Three floats carry a rice seeder's height over soft mud and smooth it ahead of the seed. They stand 600 mm apart. We need 3,000 a year.

Datum: the float's pivot, x to the rear. The mud surface is 80 mm below it.
- A steel bracket sits on the float's back, 30 mm below the pivot. Its four M6 screws are at x = -175 and 95, 55 mm each side of the middle, in sealed rivet nuts that need 9 mm holes.
- Fertilizer pipes 28 mm across pass at x = -135; the nearest comes within 100 mm of the middle.
- Seed falls 150 mm each side of the middle, at x = 58.
- Beams cross 35 mm above the pivot at x = -35 and 65 mm above it at x = -325. There is room forward to x = -500.

The nose tips up 6°. A clod can push a front corner up with 300 N. The float must stay buoyant and let mud slide off.

It must be closed, light and slippery. Rotational moulding makes a seamless hollow body in HDPE, with no joint for water to enter. Polyethylene also sheds mud and stands knocks.

Ahead of the pipes the float is 480 mm wide, to press a broad flat strip and leave 120 mm between neighbours. From there back it narrows to 170 mm. That clears the pipes and lets the seed fall on smoothed mud beside it.

The sole is flat at 80 mm below the pivot and rises at the nose by about 19°, so the float climbs over clods. The body is 50 mm deep at the back, where its flat top meets the bracket.

Walls are 4 mm, but about 3.5 mm on the lower sides, which lean the most. The sides are widest part way up and lean in from there both ways, so the two mould halves release. The four 9 mm holes are drilled afterwards, and the sealed nuts close them again.

The part in CadQuery (millimetres):

```python
"""Float. Its pivot lies at x = 2120, y = 0, z = 300; x runs to the rear and z up."""

import cadquery as cq
from math import acos, sin, tan


def both_v(half):
    return [*half, *((c[0], -c[1], *c[2:]) for c in reversed(half) if c[1])]


Z = cq.Vector(0, 0, 1)
LEFT, RIGHT = SIDES = (-1, 1)
RIVET_HOLE = {5: 7, 6: 9}
FLOAT_TOP = 270
FLOAT_WALL = 4
FLOAT_PLAN = [(1682, 240, 150), (1925, 240, 40), (1962, 85, 30), (2262, 85, 40)]
FLOAT_SIDE = [(1665, 266, 6), (1800, 220, 300), (2290, 220), (2290, FLOAT_TOP), (1900, FLOAT_TOP, 300), (1680, 292, 10)]
FLOAT_STRAPS_X, FLOAT_SCREW_Y = (1945, 2215), 55
FLOAT_SCREWS = [(x, s * FLOAT_SCREW_Y) for x in FLOAT_STRAPS_X for s in SIDES]


def outline(plane, corners):
    """Lines through the points, joined by tangent arcs."""
    points = [cq.Vector(c[0], c[1], 0) for c in corners]
    for k, (point, corner) in enumerate(zip(points, corners)):
        r = corner[2] if len(corner) > 2 else 0
        ends = [point]
        if r:
            back = (points[k - 1] - point).normalized()
            on = (points[(k + 1) % len(points)] - point).normalized()
            half = acos(back.dot(on)) / 2
            ends = [
                point + back * (r / tan(half)),
                point + (back + on).normalized() * (r / sin(half) - r),
                point + on * (r / tan(half)),
            ]
        ends = [(p.x, p.y) for p in ends]
        plane = plane.lineTo(*ends[0]) if k else plane.moveTo(*ends[0])
        if r:
            plane = plane.threePointArc(ends[1], ends[2])
    return plane.close()


def inset(corners, by):
    """The outline moved inward, with its radii kept concentric."""
    points = [cq.Vector(c[0], c[1], 0) for c in corners]
    sense = 1 if sum(points[k - 1].cross(p).z for k, p in enumerate(points)) > 0 else -1
    moved = []
    for k, (point, corner) in enumerate(zip(points, corners)):
        come = (point - points[k - 1]).normalized()
        go = (points[(k + 1) % len(points)] - point).normalized()
        point = point + Z.cross(come + go) * (sense * by / (1 + come.dot(go)))
        r = corner[2] if len(corner) > 2 else 0
        moved.append((point.x, point.y, r and max(r - by * (1 if come.cross(go).z * sense > 0 else -1), 0.5)))
    return moved


def lofted(sections):
    """A loft through outlines; its flat sides are true planes."""
    wires = [outline(cq.Workplane("XY", origin=(0, 0, z)), corners).val() for z, corners in sections]
    faces = []
    for face in cq.Solid.makeLoft(wires, True).Faces():
        if face.geomType() == "BSPLINE":
            chords = [cq.Edge.makeLine(e.startPoint(), e.endPoint()) for e in face.Edges()]
            face = cq.Face.makeFromWires(cq.Wire.assembleEdges(chords))
        faces.append(face)
    return cq.Workplane(obj=cq.Solid.makeSolid(cq.Shell.makeShell(faces)))


def widthwise(corners):
    return outline(cq.Workplane("XZ"), corners).extrude(300, both=True)


def float_body(wall=0):
    plan = both_v(FLOAT_PLAN)
    hull = lofted([(z, inset(plan, by + wall)) for z, by in ((215, 16), (240, 3), (262, 0), (300, 14))])
    return hull.intersect(widthwise(inset(FLOAT_SIDE, wall)))


screw_holes = (
    cq.Workplane("XY", origin=(0, 0, FLOAT_TOP))
    .pushPoints(FLOAT_SCREWS)
    .circle(RIVET_HOLE[6] / 2)
    .extrude(-FLOAT_WALL)
)

result = float_body().cut(float_body(FLOAT_WALL)).cut(screw_holes)
```
